Inner half of the right gearbox in a desk robot. Coordinates: x out from the body's midplane, d back from its face, h up from its lower end.

It holds:
- a motor, 10 (x) × 12 (d) × 12 mm, axis x 6.2, d 13.5, its face down at h 37.6
- two 1.5 mm steel pins at d 13.5, h 23.66 and 30.78, from x 0.1 outward; their gears' hubs begin at x 4.95 and 2.6, and the wheels are 11.1 and 11.2 mm across
- a 2.6 mm shaft journal at d 8.5, h 16, x 3.5 to 5.5; farther out the shaft carries a 10 mm retaining ring, x 6.2 to 7.1.

The outer half meets it at x 8, with a 1.68 mm hole at d 13.9, h 6.6, a 2 × 1.56 mm slot at d 12, h 55.8, and 2.3 mm screw holes at d 17, h 5 and d 9, h 54.8. Split building pins, 4.8 mm, enter along x 8 at d 8.5 from below and d 16.5 from above, and latch 7.1 mm in.

The other gearbox begins at x −0.1, a lid at d 21. In front are a shell's rib at d 3.8, on which the case rests, and a board with its back at d 6.4; below h 24.8 the board is only a stem, out to x 4.1. A screw post reaches out to x 2.3 above h 54.4. Gear load on the lower pin, all its meshes together: 40 N. 30,000 a year.

Every axis here must stay true to its neighbour, so one ABS moulding carries the motor, both gear pins and the journal. It is a two-plate mould that opens along x. Walls are about 1 mm and meet the floors in 0.5 mm coves.

The pins are pressed into bores 0.02 mm under size. The upper has 2.1 mm of grip, from x 0.1 to the 0.3 mm lead-in in its thrust face at 2.5. The lower also lies in a half cradle that runs out to x 4.85, where it takes the thrust of that pin's gear.

Ribs ahead of the motor and square stops behind its end cap hold it lengthwise. The journal runs in a 2.75 mm bore, 1.3 mm long without its 0.3 mm lead-in.

Splitting the case at x 8 puts half of each building-pin socket in each half. The edges that catch the pin's lips stay square.

Two 1.5 mm dowels, 4 mm long, enter the outer half's hole and slot and guide it on. The screws bite in 1.6 mm pilots.

The part in CadQuery (millimetres):

```python
"""Right inner case."""

import math
import cadquery as cq

PITCH = 8
BEAM_T = 7.8
BEAM_DRAFT = 0.6
BEAM_GAP = PITCH - BEAM_T
HOLE = 4.85
RECESS_T = 0.8
LEAD_IN = 0.3
PIN_LIP_D = 5.45
SOCKET_DEPTH = BEAM_GAP / 2 + BEAM_T - RECESS_T  # from a pin's middle to the edge that its lips catch
LENGTH = 60
FINE_DRAFT = 0.6
SHUT_OFF = 4  # the lean of a window's edges, where the mould's halves shut on each other
GREY_D = 21
AXIS_D, AXIS_H = 8.5, 2 * PITCH  # the output shaft
TOP_HOLE_D = AXIS_D + PITCH
FLOOR = 1.2
PILOT = 1.6
BOSS = 4
CASE_SCREWS = [(17, 5), (9, 54.8)]  # d, h
CENTRES = 7.12
LAST_CENTRES = 9.15
GEAR_PIN = 1.5
GEAR_PIN_GRIP = 0.02
END_PLAY = 0.1
THRUST_L = 0.15
TRAIN_D = 13.5  # both gear pins and the motor lie at this depth
LOW_PIN_H = AXIS_H + math.sqrt(LAST_CENTRES ** 2 - (TRAIN_D - AXIS_D) ** 2)
HIGH_PIN_H = LOW_PIN_H + CENTRES
MOTOR_W = 12
MOTOR_T = 10
MOTOR_L = 12
MOTOR_X, MOTOR_H = 6.2, HIGH_PIN_H + 6.8
CROWN_T = 1
CROWN_ROOT = 2.45
CROWN_X = MOTOR_X - CROWN_ROOT - CROWN_T
FIRST_X = 5.1
RETAINER_H = 0.9
RETAINER_X = 7.1
JOURNAL_DIA, JOURNAL_FROM_X, JOURNAL_X, BEARING_PLAY = 2.6, 3.5, 5.5, 0.15  # the output shaft's inner end, and its play
SPLIT_X = PITCH
CASE_IN_X = 0.1
CASE_STEP_X = 4.3
CASE_WALL = 1
COVE_R, NOOK_R, TIP_R = 0.5, 0.6, 0.3  # where a wall meets a floor, where it meets another wall, and on the tips of ribs
CASE_EDGE_R = COVE_R + CASE_WALL  # outside the long coves
CASE_NOSE_D, CASE_FOOT_D, CASE_FRONT_D, CASE_BACK_D = 3.8, 4.75, 6.45, 20.8
CASE_END = 2.2
BAY_FROM_H = 7.9
NOSE_TO_H = 24.3
DEEP_FROM_H = 21
TAB_D = 12.4
MOTOR_PLAY, FRONT_SLOT, REAR_SLOT = 0.05, 6.2, 8.8
DOWELS = [(13.9, 6.6), (12, 55.8)]
DOWEL = 1.5
DOWEL_L = 4


def at_x(x):
    """The plane at x, drawn in d and h."""
    return cq.Plane.named("YZ", (x, 0, 0))


def rect(u0, u1, v0, v1, r=0):
    """The corners (d, h, radius) of a rectangle."""
    return [(u0, v0, r), (u1, v0, r), (u1, v1, r), (u0, v1, r)]


def rounded(corners, inset=0):
    """An outline through corners (d, h, radius), listed anticlockwise, with its sides moved inwards by inset."""
    points = [cq.Vector(d, h, 0) for d, h, r in corners]
    bends = []
    for i, (d, h, r) in enumerate(corners):
        u = (points[i] - points[i - 1]).normalized()
        v = (points[(i + 1) % len(points)] - points[i]).normalized()
        inwards = cq.Vector(-u.y - v.y, u.x + v.x, 0) * (1 / (1 + u.dot(v)))
        corner = points[i] + inwards * inset
        if r:
            turn = math.copysign(1, u.cross(v).z)
            r -= turn * inset
            centre = corner + inwards * (turn * r)
            reach = r * math.tan(u.getAngle(v) / 2)
            bends.append((corner - u * reach, centre + (corner - centre).normalized() * r, corner + v * reach))
        else:
            bends.append((corner, None, corner))
    edges = []
    for i, (start, middle, end) in enumerate(bends):
        last = bends[i - 1][2]
        if (start - last).Length > 1e-6:
            edges.append(cq.Edge.makeLine(last, start))
        if middle is not None:
            edges.append(cq.Edge.makeThreePointArc(start, middle, end))
    return cq.Wire.assembleEdges(edges)


def pad(corners, x, length, taper=0):
    """Extrudes an outline from the plane at x, narrowing by taper; a negative length goes towards -x."""
    inset = abs(length) * math.tan(math.radians(taper))
    start = rounded(corners).moved(cq.Location(at_x(x)))
    end = rounded(corners, inset).moved(cq.Location(at_x(x + length)))
    return cq.Workplane(obj=cq.Solid.makeLoft([start, end], True))


def discs(centres, d, x, length, taper=0):
    """Round pads from the plane at x, narrowing by taper; a negative length goes towards -x."""
    if not taper:
        return cq.Workplane(at_x(x)).pushPoints(centres).circle(d / 2).extrude(length)
    end_r = d / 2 - abs(length) * math.tan(math.radians(taper))
    way = cq.Vector(math.copysign(1, length), 0, 0)
    return cq.Workplane(obj=cq.Compound.makeCompound(
        [cq.Solid.makeCone(d / 2, end_r, abs(length), cq.Vector(x, u, v), way) for u, v in centres]))


def lead_ins(centres, d, x):
    """Chamfers for the mouths of holes that go from the plane at x towards -x."""
    return discs(centres, d + 2 * LEAD_IN, x, -1.5 * LEAD_IN, 45)


def widening(depth):
    """How much wider a drafted hole is at that distance from its narrowest place."""
    return 2 * depth * math.tan(math.radians(BEAM_DRAFT))


ROOM_FRONT_D, ROOM_BACK_D = TRAIN_D - MOTOR_W / 2 - MOTOR_PLAY, TRAIN_D + MOTOR_W / 2 + MOTOR_PLAY
ROOM_FROM_H, ROOM_TO_H = SOCKET_DEPTH, LENGTH - SOCKET_DEPTH
MOTOR_END_H = MOTOR_H + MOTOR_L
GEAR_PINS = [(TRAIN_D, LOW_PIN_H), (TRAIN_D, HIGH_PIN_H)]


def pocket(corners, x, floor_x, taper=FINE_DRAFT):
    """A drafted pocket from the plane at x to its floor, which it meets in a cove."""
    return pad(corners, x, floor_x - x, taper).faces(">X" if floor_x > x else "<X").edges().fillet(COVE_R)


def case_outline():
    corners = [(CASE_FOOT_D, CASE_END), (CASE_BACK_D, CASE_END), (CASE_BACK_D, LENGTH - CASE_END), (CASE_FRONT_D, LENGTH - CASE_END),
               (CASE_FRONT_D, NOSE_TO_H), (CASE_NOSE_D, NOSE_TO_H), (CASE_NOSE_D, BAY_FROM_H), (CASE_FOOT_D, BAY_FROM_H)]
    return [(d, h, 0.4) for d, h in corners]


def gear_room(from_h, front_d=ROOM_FRONT_D):
    """The corners of the room round the output shaft, from its front wall to its back wall."""
    nose_d, top = CASE_NOSE_D + CASE_WALL, NOSE_TO_H - CASE_WALL
    return [(front_d, top, NOOK_R), (nose_d, top, NOOK_R), (nose_d, from_h, NOOK_R), (ROOM_BACK_D, from_h, NOOK_R)]


def motor_room(to_h, rear_stops):
    """The corners of the room round the motor, from its back wall to its front wall: a rib ahead of each side of the motor's face,
    and a stop behind each side of its end cap, which needs a square corner."""
    face_h, end_h = MOTOR_H - 2 * MOTOR_PLAY - widening(SPLIT_X) / 2, MOTOR_END_H + MOTOR_PLAY + widening(SPLIT_X) / 2
    wall, rib, stop = ROOM_BACK_D, TRAIN_D + FRONT_SLOT / 2, TRAIN_D + REAR_SLOT / 2
    back = [(wall, face_h - CASE_WALL, NOOK_R), (rib, face_h - CASE_WALL, TIP_R), (rib, face_h, TIP_R), (wall, face_h, NOOK_R)]
    back += [(wall, end_h, 0), (stop, end_h, TIP_R), (stop, to_h, NOOK_R)] if rear_stops else [(wall, to_h, NOOK_R)]
    return back + [(2 * TRAIN_D - d, h, r) for d, h, r in back[::-1]]


def lip_rooms():
    """Behind each pin socket, where the pin's lips spring out and catch on a square edge."""
    return [
        rect(AXIS_D - PIN_LIP_D / 2 - MOTOR_PLAY, TAB_D - CASE_WALL, ROOM_FROM_H, BAY_FROM_H + 2 * CASE_WALL),
        rect(TAB_D + CASE_WALL, ROOM_BACK_D, ROOM_TO_H - 2 * CASE_WALL, ROOM_TO_H),
    ]


def end_sockets():
    """The two pin sockets, half in each half of the case; a gentle lead-in eases the pins in."""
    part = cq.Workplane()
    mouth_r, mouth_l = HOLE / 2 + 1.5 * LEAD_IN, 4 * LEAD_IN
    for d, h, way in ((AXIS_D, 0, 1), (TOP_HOLE_D, LENGTH, -1)):
        socket = cq.Workplane("XY", origin=(SPLIT_X, d, h)).circle(HOLE / 2).extrude(way * (SOCKET_DEPTH + 0.2))
        mouth = cq.Solid.makeCone(mouth_r, mouth_r - mouth_l * math.tan(math.radians(25)), mouth_l,
                                  cq.Vector(SPLIT_X, d, h + way * (CASE_END - LEAD_IN)), cq.Vector(0, 0, way))
        part = part.union(socket).union(cq.Workplane(obj=mouth))
    return part


def output_window():
    """The front wall is open where the output shaft's retaining ring reaches through it."""
    return rect(CASE_NOSE_D - 2 * NOOK_R - 0.1, AXIS_D, BAY_FROM_H + CASE_WALL + 0.5, NOSE_TO_H - CASE_WALL - 0.2, 2 * NOOK_R)


def step():
    """Where the inner case stands back from the middle, below the first gear."""
    r = (ROOM_BACK_D - ROOM_FRONT_D) / 2 + CASE_WALL  # of the wall round the first gear
    lean = math.acos((LOW_PIN_H - DEEP_FROM_H + NOOK_R) / (r + NOOK_R))  # of that wall where its rounded ends begin
    half_w = (r - (LOW_PIN_H - DEEP_FROM_H) * math.cos(lean)) / math.sin(lean)
    return [
        (0, 0, NOOK_R), (GREY_D + 2, 0, NOOK_R), (GREY_D + 2, DEEP_FROM_H, NOOK_R),
        (TRAIN_D + half_w, DEEP_FROM_H, NOOK_R), (TRAIN_D, LOW_PIN_H - r / math.cos(lean), r), (TRAIN_D - half_w, DEEP_FROM_H, NOOK_R),
        (0, DEEP_FROM_H, NOOK_R),
    ]


def inner_case_room():
    shelf_x = CASE_STEP_X + CASE_WALL - 0.05
    gear_r = (ROOM_BACK_D - ROOM_FRONT_D) / 2
    deep = [  # for the motor and the first two gears
        (ROOM_FRONT_D, LOW_PIN_H - gear_r, gear_r), (ROOM_BACK_D, LOW_PIN_H - gear_r, gear_r),
        *motor_room(ROOM_TO_H - FLOOR - 0.2, True),
    ]
    part = (
        pocket(deep, SPLIT_X, MOTOR_X - MOTOR_T / 2 - MOTOR_PLAY)
        .union(pocket(gear_room(BAY_FROM_H + CASE_WALL) + motor_room(ROOM_TO_H - CASE_WALL, True), SPLIT_X, shelf_x))
    )
    for outline in lip_rooms():
        part = part.union(pad(outline, SPLIT_X, shelf_x - SPLIT_X, FINE_DRAFT))
    return (
        part
        .union(pocket(output_window(), SPLIT_X, RETAINER_X - RETAINER_H, SHUT_OFF))
        .union(end_sockets())
        .union(lead_ins(CASE_SCREWS, PILOT, SPLIT_X))
    )


def make_right_inner_case():
    floor_x, seat = CASE_IN_X + CASE_WALL / 2, GEAR_PIN - GEAR_PIN_GRIP
    crown_x, first_x, journal_x = CROWN_X - THRUST_L - END_PLAY, FIRST_X - THRUST_L - END_PLAY, JOURNAL_X - END_PLAY  # thrust faces
    output = [(AXIS_D, AXIS_H)]
    part = pad(case_outline(), SPLIT_X, CASE_IN_X - SPLIT_X, FINE_DRAFT)
    for outline in (step(), rect(0, GREY_D + 2, ROOM_TO_H - 0.2, LENGTH)):
        part = part.cut(pocket(outline, 0, CASE_STEP_X))
    part = (
        part
        # the inner end of the journal's bearing
        .union(discs(output, JOURNAL_DIA + 2 * FLOOR, CASE_STEP_X, JOURNAL_FROM_X + LEAD_IN - CASE_STEP_X, FINE_DRAFT))
        # beside the board's stem
        .cut(pad(rect(0, CASE_FRONT_D + 0.15, 0, NOSE_TO_H + 1), 0, CASE_STEP_X, FINE_DRAFT))
    )
    part = part.faces("<X").edges().sort(lambda e: e.Length())[-2:].fillet(CASE_EDGE_R)
    part = (
        part
        .union(discs(CASE_SCREWS, BOSS, CASE_STEP_X, -1.3))
        .cut(inner_case_room())
        .union(discs(GEAR_PINS[1:], BOSS, floor_x, crown_x - floor_x))
        .union(pad(rect(TRAIN_D - BOSS / 2, TRAIN_D + BOSS / 2, LOW_PIN_H - BOSS / 2 - 0.2, LOW_PIN_H + BOSS / 2, 0.4),
                   floor_x, crown_x - END_PLAY - floor_x))
        # cradles the lower pin
        .union(pad(rect(TRAIN_D - BOSS / 2 + 0.15, TRAIN_D + BOSS / 2 - 0.15, LOW_PIN_H - BOSS / 2, LOW_PIN_H + GEAR_PIN / 4),
                   floor_x, first_x - floor_x, FINE_DRAFT))
        .union(discs(output, JOURNAL_DIA + 2 * FLOOR, CASE_STEP_X + 0.5, journal_x - CASE_STEP_X - 0.5))
        .cut(discs(output, JOURNAL_DIA + BEARING_PLAY, 0, SPLIT_X))
        .cut(lead_ins(output, JOURNAL_DIA + BEARING_PLAY, journal_x))
        .cut(discs(GEAR_PINS, seat, 0, SPLIT_X))
    )
    for centre, x in zip(GEAR_PINS, (first_x, crown_x)):
        part = part.cut(lead_ins([centre], seat, x))
    return (
        part
        .cut(discs(CASE_SCREWS, PILOT, 0, SPLIT_X))
        .union(discs(DOWELS, DOWEL, SPLIT_X, DOWEL_L - LEAD_IN, FINE_DRAFT))
        .union(discs(DOWELS, DOWEL - widening(DOWEL_L - LEAD_IN), SPLIT_X + DOWEL_L - LEAD_IN, LEAD_IN, 45))
    )


result = make_right_inner_case()
```
